A gripper holds two compact air cylinders parallel to flat plates, one by its rear face and one by its front. One design should serve both places, so 40 are needed a year.

- Cylinder: end face 54.5 mm square, with four M6 threads on a 38 mm square.
- Its axis is 28 mm from the plate's surface.
- The plate has a groove 12.1 mm wide and 2 mm deep, square to the axis, to align the mount.
- At the front, a 12 mm rod comes out. From 7 mm past the cylinder's face it carries a coupling 14 mm in diameter, which must move freely.
- Also at the front, the driven arm's fork comes to within 15.2 mm of the cylinder's face.
- Force along the axis: up to 691 N.
- The plate can be drilled from its far side.

One block serves both ends if it has an opening for the rod. The opening is 18 mm, so the 14 mm coupling passes with 2 mm all round; at the rear it simply stays empty.

Thickness is limited by the fork at 15.2 mm. I take 12 mm, which leaves 3.2 mm and fits the groove with 0.1 mm of play. The lowest 2 mm stand in that groove, which points the cylinder along its guides.

The force acts 28 mm above the plate: 691 × 28 = 19.3 N·m. Near the lower cylinder screws, where most material is missing, bending stays at about 17 MPa, so aluminium 6061-T6 is enough. Two M5 threads in the foot, 12 mm deep, share up to 691 × 30 / 6 = 3,455 N of tension, as the foot stands 2 mm deep in the groove.

The outline follows the cylinder's 54.5 mm width, with 4 mm radii at the top. The M6 heads are sunk, because the fork passes close by. The mount is milled from bar and anodised.

The part in build123d (millimetres):

```python
"""Cylinder mount. For the end arm's cylinder by its rear, and for the side arm's by its front, with the rod through it."""

from types import SimpleNamespace
from build123d import *

PITCH = {2: 0.4, 3: 0.5, 4: 0.7, 5: 0.8, 6: 1, 8: 1.25, 12: 1, 16: 1.5}  # M12 and M16 are fine threads
TAP_DRILL = {3: 2.5, 4: 3.3, 5: 4.2, 6: 5, 8: 6.8, 12: 11}
CLEARANCE = {3: 3.4, 4: 4.5, 5: 5.5, 6: 6.6, 8: 9}
COUNTERBORE = {3: 6, 4: 8, 5: 9.5, 6: 11, 8: 14}
SINK = {d: d + 0.4 for d in COUNTERBORE}  # depth of a counterbore
G18 = 9.728
OUTWARD = {"+x": (1, 0, 0), "-x": (-1, 0, 0), "+y": (0, 1, 0), "-y": (0, -1, 0), "+z": (0, 0, 1), "-z": (0, 0, -1)}


def facing(way, points):
    """Places on a face that looks that way; their z axis points out of it."""
    return [Plane(origin=p, z_dir=OUTWARD[way]).location for p in points]


def over(points, z):
    return facing("+z", [(x, y, z) for x, y in points])


def row(count, pitch, middle=0):
    return [middle + (k - (count - 1) / 2) * pitch for k in range(count)]


def grid(dx, dy, x=0, y=0):
    return [(u, v) for u in row(2, dx, x) for v in row(2, dy, y)]


RAIL_SEAT = 2
TOP_CHAMFER = 4
STOUT = SimpleNamespace(bore=40, rod=12, flats=10, nose=7, width=54.5, land=34, lobe=7, cover=9, grooves=row(2, 23),
                        holes=38, screw=6, tap=12, port=G18, port_at=8.2, port_tap=6.5)
MOUNT_T = 12
MOUNT_AXIS = 28
MOUNT_BORE = 18
MOUNT_SCREWS = row(2, 16)
MOUNT_TAP = 12
MOUNT_SEAT = RAIL_SEAT  # a mount stands in a milled seat, which points its cylinder along the rails
DOWN = (Align.CENTER, Align.CENTER, Align.MAX)


def bore(d, depth):
    Cylinder(d / 2, depth, align=DOWN, mode=Mode.SUBTRACT)


def tapped(d, depth, blind=False):
    """A thread at its major diameter; a blind one has two pitches of drilled hole under it."""
    bore(d, depth)
    if blind:
        bore(TAP_DRILL[d], depth + 2 * PITCH[d])


def counterbored(d, depth, sink=None):
    bore(CLEARANCE[d], depth)
    bore(COUNTERBORE[d], sink or SINK[d])


def mount_holes(size, axis, thickness):
    return over(grid(size.holes, size.holes, 0, axis), thickness)


def mount(size, axis, thickness, base_screws, d, tap):
    """Holds a compact cylinder by an end face, which lies on z = 0; what is below y = 0 stands in the seat."""
    with BuildSketch() as outline:
        with Locations((0, -MOUNT_SEAT)):
            Rectangle(size.width, MOUNT_SEAT + axis + size.width / 2, align=(Align.CENTER, Align.MIN))
        fillet(outline.vertices().group_by(Axis.Y)[-1], TOP_CHAMFER)
    extrude(outline.sketch, amount=thickness)
    with Locations(*mount_holes(size, axis, thickness)):
        counterbored(size.screw, thickness)
    with Locations(*facing("-y", [(x, -MOUNT_SEAT, thickness / 2) for x in base_screws])):
        tapped(d, tap, blind=True)


with BuildPart() as block:
    mount(STOUT, MOUNT_AXIS, MOUNT_T, MOUNT_SCREWS, 5, MOUNT_TAP)
    with Locations((0, MOUNT_AXIS, MOUNT_T)):
        bore(MOUNT_BORE, MOUNT_T)

result = block.part
```
